We need the piece that couples a toy plow to a toy tractor.

Take the swing axis as datum. It runs across the plow through a 3.1 mm hole in each of two beams, 1.5 mm thick, with inner faces 24 mm apart. A wave washer (3.2 mm bore) sits inside the far beam and needs a gap of 0.5 to 0.9 mm.

The tractor's drawbar is 25 mm above the floor; the axis moves between 17 and 30 mm. Some drawbars have an upright 3 mm pin, others a 4 to 5 mm hole in a bar up to 3 mm thick. The part must take both, with no loose pieces, and reach no more than 55 mm from the axis.

The pull is up to 70 N along the part, and must not lift it out of the hole. It folds back under the plow for packing. It is used in damp sand. 50,000 a year.

One 1.5 mm S355 strip does both jobs: an eye for the pin, and a hook cut free from the strip's own middle for the hole.

- **Swing.** Two tabs, 2.4 mm wide, are 2.8 mm across their corners and turn in the 3.1 mm holes. The shoulders are 23.3 mm apart, which leaves 0.7 mm for the washer. Small notches beside each tab keep the corner radii out of the holes.
- **Eye.** It is 4.5 mm, 40 mm out. With the strip tilted 12°, 4.1 mm is still open for the pin. The metal beside it carries 70 / (2 x 3.3 x 1.5) = 7 MPa.
- **Hook.** It is 2.5 mm wide and 8 mm long, and leans 10° back toward the axis, so the pull draws it under the bar. Loaded at the lower edge of a 3 mm bar, it sees 70 x 3.75 / 0.94 = 280 MPa, which S355 stands.

The strip is pierced, with a 1.5 mm slot round the hook, notched, bent once and cut off. Then it is enamelled.

The model, in CadQuery:

```python
"""Hitch. Two tabs turn in the noses of the beams, and the shoulders beside them rub on beam and wave washer. Tongue and hook."""

from math import cos, radians, sin, tan
import cadquery as cq

T = 1.5  # this strip, and the sheet of the beams
HARD_R = 2.3  # inside the bends of half-hard strip
SPACING = 25.5
HITCH_REACH, HITCH_EYE, HITCH_END_R = 40, 4.5, 5.5  # the eye takes the drawbar pin of a 1:16 tractor
HOOK_X, HOOK_W, HOOK_DROP, HOOK_RAKE = 30, 2.5, 8, 10  # the hook drops through a drawbar hole of 3.2 to 5 mm and leans back under it
WASHER_GAP = 0.7


def polar(length, angle):
    return cq.Vector(length * cos(radians(angle)), length * sin(radians(angle)))


HITCH_W = SPACING - T - WASHER_GAP


def rounded(corners, plane="XY"):
    """A closed outline through corners (x, y, radius)."""
    p = [cq.Vector(x, y) for x, y, r in corners]
    arcs = []
    for before, corner, after, (_, _, r) in zip(p[-1:] + p, p, p[1:] + p[:1], corners):
        a, b = (corner - before).normalized(), (after - corner).normalized()
        turn = a.getAngle(b) / 2
        setback = r * tan(turn)
        middle = corner + (b - a).normalized() * (r / cos(turn) - r)
        arcs.append((corner - a * setback, middle, corner + b * setback, r))
    outline = cq.Workplane(plane).moveTo(arcs[-1][2].x, arcs[-1][2].y)
    for start, middle, stop, r in arcs:
        outline = outline.lineTo(start.x, start.y)
        if r:
            outline = outline.threePointArc(middle, stop)
    return outline.close()


def mirrored(half):
    return [*half, *[(x, -y, r) for x, y, r in reversed(half)]]


shoulder, tab, end = HITCH_W / 2, 1.2, HITCH_REACH + HITCH_END_R
relief = [(tab, shoulder + 3, 0.75), (tab, shoulder - 1.1, 0.7), (tab + T, shoulder - 1.1, 0.7), (tab + T, shoulder, 0.3)]
half = [(-tab, shoulder - 6, 3), (-tab - 2 * T, shoulder - 3, 2), (-tab - 2 * T, shoulder, 0.75), *[(-x, y, r) for x, y, r in reversed(relief)], *relief, (8, shoulder, 4), (end, 4.5, 5)]
root, w = HOOK_X + 3, HOOK_W / 2
window = [(root - HOOK_DROP - 3.5, w + T, 2), (root + 1, w + T, 0.7), (root + 1, w, 0.7), (root, w, 0)]

# section of the hook, bent down from the tongue
tip = cq.Vector(HOOK_X, 0) + polar(HOOK_DROP, -90 - HOOK_RAKE)
back, front = tip + polar(T / 2, 180 - HOOK_RAKE), tip + polar(T / 2, -HOOK_RAKE)
miter = T / 2 * tan(radians(90 - HOOK_RAKE) / 2)
section = [
    (root, T / 2, 0),
    (HOOK_X - miter, T / 2, HARD_R + T),
    (back.x, back.y, 0),
    (front.x, front.y, 0),
    (HOOK_X + miter, -T / 2, HARD_R),
    (root, -T / 2, 0),
]

plate = (
    rounded(mirrored(half))
    .moveTo(HITCH_REACH, 0)
    .circle(HITCH_EYE / 2)
    .extrude(T / 2, both=True)
    .cut(rounded(mirrored(window)).extrude(T, both=True))
)
hook = rounded(section, "XZ").extrude(w, both=True)

result = plate.union(hook).faces("<Z").edges("not |Y").fillet(1)
```
